Please design the brake rotor for a loaded cargo bicycle; the same one fits both wheels, so 6,000 a year.

From the hub's axis: the hub has a flat seat 54 mm across with a 33.6 mm spigot that stands 2 mm proud, and six M5 threads on a 44 mm circle. The caliper's round pads are 17 mm across and centred at 81.5 mm radius. Open, their faces are 2.6 mm apart, and each pad needs 0.3 mm of running clearance. The caliper's slot ends at 92 mm radius. The pads must lie wholly on the braking surface.

The worst stop puts 1,000 N on a tyre of 341 mm radius, so 341 Nm on the rotor. It gets hot, wet, salty and gritty.

Pads at 81.5 mm radius and 17 mm across sweep from 73 to 90 mm, so the track is exactly that ring and the disc is 180 mm across, 2 mm clear of the caliper's slot. The pad gap less two clearances leaves 2 mm of thickness.

Grit and salt ask for a hard stainless steel. I take 420, laser cut with stock on both faces, hardened to 40 HRC and then ground flat, since hardening can warp a thin sheet.

Thirty slots of 12 × 5 mm at 45 degrees give water and grit a way out. They leave about 3.5 mm of solid ring at each edge of the track and some 8 mm between slots, more than the sheet's thickness. Six curved arms, 8 mm wide, join the track to a 56 mm centre. The 34 mm bore fits over the spigot, and 5.3 mm holes take the M5 screws. The arms' strength at 341 Nm is to be tested.

The part in FreeCAD (millimetres):

```python
"""Brake disc."""

import math
import FreeCAD as App
import Part
from FreeCAD import Vector


def polar(r, angle):
    return r * math.cos(math.radians(angle)), r * math.sin(math.radians(angle))


DISC_D = 180
DISC_T = 2
DISC_CIRCLE = 44
TRACK_WIDE = 17
PAD_R = (DISC_D - TRACK_WIDE) / 2
ARM_WIDE = 8

ORIGIN = Vector(0, 0, 0)
Z = Vector(0, 0, 1)

# Brake track and hub
track = Part.makeCylinder(DISC_D / 2, DISC_T).cut(
    Part.makeCylinder(DISC_D / 2 - TRACK_WIDE, DISC_T)
)
hub = Part.makeCylinder(28, DISC_T)

# Curved arms, their ends buried in the hub and the track
arm_line = [Vector(23, 0, 0), Vector(*polar(49, 36), 0), Vector(*polar(78, 52), 0)]
arc = Part.Circle(*arm_line)
center, radius = arc.Center, arc.Radius


def arm_side(offset):
    return [center + (p - center) * ((radius + offset) / radius) for p in arm_line]


outer = arm_side(ARM_WIDE / 2)
inner = arm_side(-ARM_WIDE / 2)
arm_wire = Part.Wire([
    Part.Arc(outer[0], outer[1], outer[2]).toShape(),
    Part.LineSegment(outer[2], inner[2]).toShape(),
    Part.Arc(inner[2], inner[1], inner[0]).toShape(),
    Part.LineSegment(inner[0], outer[0]).toShape(),
])
arm = Part.Face(arm_wire).extrude(Vector(0, 0, DISC_T))
arms = [arm.rotated(ORIGIN, Z, 60 * i) for i in range(6)]
disc = track.multiFuse([hub] + arms).removeSplitter()


def slot2d(length, width):
    r = width / 2
    x = length / 2 - r
    wire = Part.Wire([
        Part.LineSegment(Vector(-x, -r, 0), Vector(x, -r, 0)).toShape(),
        Part.Arc(Vector(x, -r, 0), Vector(x + r, 0, 0), Vector(x, r, 0)).toShape(),
        Part.LineSegment(Vector(x, r, 0), Vector(-x, r, 0)).toShape(),
        Part.Arc(Vector(-x, r, 0), Vector(-x - r, 0, 0), Vector(-x, -r, 0)).toShape(),
    ])
    return Part.Face(wire)


# Slots in the track, bore and bolt holes
slot = slot2d(12, 5).extrude(Vector(0, 0, DISC_T))
slot = slot.rotated(ORIGIN, Z, 45).translated(Vector(PAD_R, 0, 0))
slots = [slot.rotated(ORIGIN, Z, 360 / 30 * i) for i in range(30)]
bore = Part.makeCylinder(17, DISC_T)
bolts = [
    Part.makeCylinder(2.65, DISC_T, Vector(*polar(DISC_CIRCLE / 2, 60 * i), 0))
    for i in range(6)
]

result = disc.cut(slots + [bore] + bolts).removeSplitter()
Part.show(result)
```
